Please design the hanger for four rubber cushions at the outer end of a trench roller's frame; the vibrating drum beam sits on their other side. Datum: X outward from the steering axis, Z up from the ground, in mm.

The cushions have Ø50 faces and M10 threads, at (X, Z) 775, 412.5; 835, 412.5; 707, 497.5; 767, 497.5. Each loads the part with up to 1.2 kN in the plane of its face. If the machine is thrown against a trench wall, the four together push square to that plane with 4.1 kN.

Above is a steel deck, underside at Z 548. At the end stands a steel plate, inner face at X 974, from Z 432 upward; a weld runs in the corner between the two. The drum turns about X 500, Z 262.5 with radius 262.5, and can rise 25. A hose seal under the deck ends at X 638. Nothing may hang below Z 360. Yearly need: 1,600.

The sideways push governs, because it bends the part about its joint with the deck. The cushions lie 93 mm below the deck on average, so 4.1 kN gives 0.38 kN m. Over the 315 mm that meet the deck, 12.7 mm plate sees about 45 MPa, even without help from the end plate.

So it is one flat S355 plate, plasma-cut, drilled in a jig and welded to deck and end plate. It starts at X 645, 7 clear of the hose seal. An arc of radius 288 about the drum's centre leaves 25.5 for the drum to rise, and still backs the full Ø50 of each cushion. The lower edge lies at Z 380 and slopes up to 440 at the end plate. The top outer corner is cropped by 14, which clears the weld there. Four 11 mm holes take the M10 bolts.

The part in build123d (millimetres):

```python
"""Outer cheek: the hanger, drawn flat. X is the brief's X, Y is the brief's Z, and the plate's thickness runs along Z."""

from build123d import *

T6 = 6.35
T10 = 9.53
T13 = 12.7
CLEAR = {3: 3.4, 4: 4.5, 5: 5.5, 6: 6.6, 8: 9, 10: 11, 12: 13.5, 14: 15.5, 16: 17.5, 20: 21}  # ISO 273
AXLE_X, DRUM_R = 500, 262.5
CUSHIONS_OUT = [(275, 150), (335, 150), (207, 235), (267, 235)]
END_X = 990
DECK_Z = 548
END_PLATE_X = END_X - T6 - T10
CHEEK_ARCH_R = 288
CUT = Mode.SUBTRACT


def circles(points, d, mode=CUT):
    """Round holes in the sketch that is being drawn."""
    with Locations(*points):
        Circle(d / 2, mode=mode)


corners = [(645, 380), (925, 380), (END_PLATE_X, 440), (END_PLATE_X, DECK_Z - 14), (END_PLATE_X - 14, DECK_Z), (645, DECK_Z)]
cushions = CUSHIONS_OUT

with BuildPart() as plate:
    with BuildSketch():
        Polygon(*corners, align=None)
        circles([(AXLE_X, DRUM_R)], 2 * CHEEK_ARCH_R)
        circles([(AXLE_X + x, DRUM_R + z) for x, z in cushions], CLEAR[10])
    extrude(amount=T13)

result = plate.part
```
